An air channel is milled into the bore of a hollow journal that turns with a differential carrier. This part closes the channel along its open side.

- Journal bore: 39 mm H6, 55.4 mm long from the journal's outer end to a wider recess.
- Channel: 9 mm wide, from 4.95 to 47 mm from the outer end.
- Air at up to 10.3 bar must not escape past either end of the channel.
- A 36.8 mm splined axle is pushed in from the outer end and turns inside.
- The journal wall is only 3 mm thick, and 1.5 mm over the channel, so it must not be strained much.
- Gear oil, -20 to 120 °C; 2,000 a year.

Between a 39 mm bore and a 36.8 mm axle there is room for little more than a thin sleeve. I bore it to 37 mm, which leaves a 1 mm wall and 0.1 mm around the axle.

It is 39.03 mm outside, a press fit. Thin as it is, the sleeve yields more than the journal: the nominal fit gives about 6 MPa, and the loosest about 2 MPa, against 1 MPa of air. Retaining compound seals what the press fit leaves. The sleeve fills the whole 55.4 mm, so it grips almost 5 mm beyond the channel at one end and over 7 mm at the other.

I turn it from tempered 42CrMo4 tube and grind the outside, since the fit depends on hundredths. The inner end has a slim 1 mm taper to start the press, and the outer end a 0.5 mm lead-in for the axle.

CAD program (CadQuery, mm):

```python
"""Journal liner, along z: the outer end lies at -70.5, the inner end at -15.1."""

import cadquery as cq

EDGE = 0.5  # broken edges
LEAD = 1  # lead-in chamfers
END_PLAY = 0.1
FLANGE_T = 5
APEX_Z = 32
CAP_T = 26
BOSS_H = 1.5
CAP_JOURNAL = 38
LINER_D, LINER_PRESS, LINER_EDGE = 39, 0.03, 0.3
GEAR_BACK = 34
HUB_L = 12
AXLE_BORE = 37
WASHER_T = 1
SPLIT_Z = -FLANGE_T
CAP_BACK_Z = SPLIT_Z - CAP_T
BOSS_Z = CAP_BACK_Z - BOSS_H
CAP_END_Z = BOSS_Z - CAP_JOURNAL
THRUST = GEAR_BACK + WASHER_T + END_PLAY  # apex to each thrust face
HUB_FLOOR = THRUST + HUB_L
LINER_R = (LINER_D + LINER_PRESS) / 2
LINER_OUTSIDE = [(LINER_R - LINER_EDGE, APEX_Z - HUB_FLOOR), (LINER_R, APEX_Z - HUB_FLOOR - LEAD), (LINER_R, CAP_END_Z)]
LINER_INSIDE = [(AXLE_BORE / 2 + EDGE, CAP_END_Z), (AXLE_BORE / 2, CAP_END_Z + LEAD), (AXLE_BORE / 2, APEX_Z - HUB_FLOOR)]  # leads the axle in

liner = (
    cq.Workplane("XZ")
    .polyline(LINER_OUTSIDE + LINER_INSIDE)
    .close()
    .revolve(360, (0, 0, 0), (0, 1, 0))
)

result = liner
```
